Two segments of a walking robot are joined by a vertical hinge. This part is the upper arm of one half and holds the upper of two bearings, 33 mm apart, that must line up.

From the hinge axis, along the arm:
- Bearing 5 × 16 × 5 mm, with an 18 × 1 mm flange against the arm's underside.
- Spring block from 12.5 to 40 mm: M3 threads at 23.25 mm on the centre line and at 37 mm, 6 mm either side; 2 mm dowels on the centre line at 16 and 37 mm.
- Post from 69 to 75 mm: M3 at 72 mm, 6 mm either side.
- The other half carries a lug 6 mm wide, which starts 9.9 mm from the axis. It must be stopped at 65° each way.

Lifting the robot puts 17 N·m on the hinge. The bridge is 24 mm wide. Four a year.

17 N·m over 33 mm is 515 N along the arm. A flat strip of 6061, 24 × 4 mm, has 32 mm² left beside the 16 mm bearing, so it sees 16 MPa there.

The outline is laser-cut. Bearing bore, dowel hole and dowel slot are then cut in one set-up, because they decide whether the two bearings line up. The dowel at 16 mm gets a round hole. The one at 37 mm stands in a slot of 2.6 × 2.04 mm that points at the first: it fixes the direction and forgives an error in their distance.

The end is round, 12 mm in radius. Behind the hinge its rim is cut back to 9.6 mm, so the lug passes with 0.3 mm to spare until it meets a flank at 65°. That leaves 1.6 mm round the bearing; in shear on two sides, 515 N gives 40 MPa.

The model, in FreeCAD:

```python
"""Upper bearing strip, drawn upside down: z = 4 is its underside, which takes the bearing's flange and lies on the block and the post. The hinge axis is x = y = 0."""

import math
import FreeCAD as App
import Part
from FreeCAD import Vector

BEND_STOP = 65  # the tightest curve takes 63
CLEARANCE = {2: 2.4, 3: 3.4, 4: 4.5}
LEAD_IN = 0.3
PILOT_PLAY = 0.04
SEAT_PRESS, PUSH_PLAY = 0.01, 0.01  # the bearing's outer ring is pressed into an N7 seat, the dowel is a push fit in its round hole
DOWEL_D = 2
DOWEL_SLOT = (2.6, DOWEL_D + PILOT_PLAY)  # the second dowel of a pair stands in a slot that points at the first, so their distance may be 0.3 off either way
BRIDGE_L = 75
BRIDGE_W = 24
BEARING_STRIP_T = 4
POST_T = 6
NOSE_X, BLOCK_X = 12.5, 40
HINGE_BEARING_D = 16
STOP_W = 6
NOTCH_R = 9.6
POST_HALF = 6
NOSE_SCREW = ((NOSE_X + BLOCK_X - POST_T) / 2, 0)
BLOCK_SPOTS = [(BLOCK_X - POST_T / 2, s * POST_HALF) for s in (1, -1)]
ROOT_SPOTS = [(BRIDGE_L - POST_T / 2, s * POST_HALF) for s in (1, -1)]
CHEEK_EDGE = 3.5
STRIP_DOWELS = [(NOSE_X + CHEEK_EDGE, 0), (BLOCK_X - POST_T / 2, 0)]  # in a strip's round hole and its slot, they keep the bores of a half's two strips in line


def polar(r, angle):
    return Vector(r * math.cos(angle), r * math.sin(angle), 0)


def line(a, b):
    return Part.LineSegment(a, b).toShape()


def arc(a, b, c):
    return Part.Arc(a, b, c).toShape()


def drilled(shape, spots, d, depth):
    return shape.cut([Part.makeCylinder(d / 2, depth, Vector(x, y, 0)) for x, y in spots])


def seat(shape, spot, d, depth):
    """A fitting bore with its lead-in."""
    mouth = Part.makeCone(d / 2, d / 2 + LEAD_IN, LEAD_IN, Vector(*spot, depth - LEAD_IN))
    return drilled(shape, [spot], d, depth).cut(mouth)


def dowel_slot(shape, spot, depth):
    """The seat of a pair's second dowel: close across, free along x."""
    x, y = spot
    r = DOWEL_SLOT[1] / 2
    h = DOWEL_SLOT[0] / 2 - r
    a, b = Vector(x - h, y - r, 0), Vector(x + h, y - r, 0)
    c, d = Vector(x + h, y + r, 0), Vector(x - h, y + r, 0)
    wire = Part.Wire([
        line(a, b),
        arc(b, Vector(x + h + r, y, 0), c),
        line(c, d),
        arc(d, Vector(x - h - r, y, 0), a),
    ])
    shape = shape.cut(Part.Face(wire).extrude(Vector(0, 0, depth)))
    mouth = Vector(x, y, depth)
    rim = [e for e in shape.Edges if e.CenterOfMass.distanceToPoint(mouth) < DOWEL_SLOT[0] / 2]
    return shape.makeChamfer(LEAD_IN, rim)


def dowel_seats(shape, pair, depth):
    """A reamed hole for the first dowel of a pair, and a slot for the second."""
    shape = seat(shape, pair[0], DOWEL_D + PUSH_PLAY, depth)
    return dowel_slot(shape, pair[1], depth)


def mirrored(half):
    """A closed outline from its half at y > 0."""
    return half + [Vector(v.x, -v.y, 0) for v in reversed(half)]


def strip_outline(length):
    """A strip with a round end about the hinge; the flanks of the notch in its tip meet the other half's lug."""
    r = BRIDGE_W / 2
    fillet = 0.5
    square = math.pi / 2 - math.radians(BEND_STOP)  # direction square to the upper flank
    tip_angle = square + math.acos(STOP_W / 2 / r)
    root_angle = square + math.acos((STOP_W / 2 - fillet) / (NOTCH_R + fillet))
    centre = polar(NOTCH_R + fillet, root_angle)
    to_corner = (polar(1, square) - polar(1, root_angle)).normalize()
    p = mirrored([
        Vector(length, r, 0),
        Vector(0, r, 0),
        polar(r, (math.pi / 2 + tip_angle) / 2),
        polar(r, tip_angle),
        centre + polar(fillet, square),
        centre + to_corner * fillet,
        polar(NOTCH_R, root_angle),
    ])
    return Part.Face(Part.Wire([
        line(p[0], p[1]),
        arc(p[1], p[2], p[3]),
        line(p[3], p[4]),
        arc(p[4], p[5], p[6]),
        arc(p[6], Vector(-NOTCH_R, 0, 0), p[7]),
        arc(p[7], p[8], p[9]),
        line(p[9], p[10]),
        arc(p[10], p[11], p[12]),
        line(p[12], p[13]),
        line(p[13], p[0]),
    ]))


STRIP_SPOTS = [NOSE_SCREW] + BLOCK_SPOTS + ROOT_SPOTS

t = BEARING_STRIP_T
part = strip_outline(BRIDGE_L).extrude(Vector(0, 0, t))
part = seat(part, (0, 0), HINGE_BEARING_D - SEAT_PRESS, t)
part = drilled(part, STRIP_SPOTS, CLEARANCE[3], t)
part = dowel_seats(part, STRIP_DOWELS, t)

result = part
Part.show(result)
```
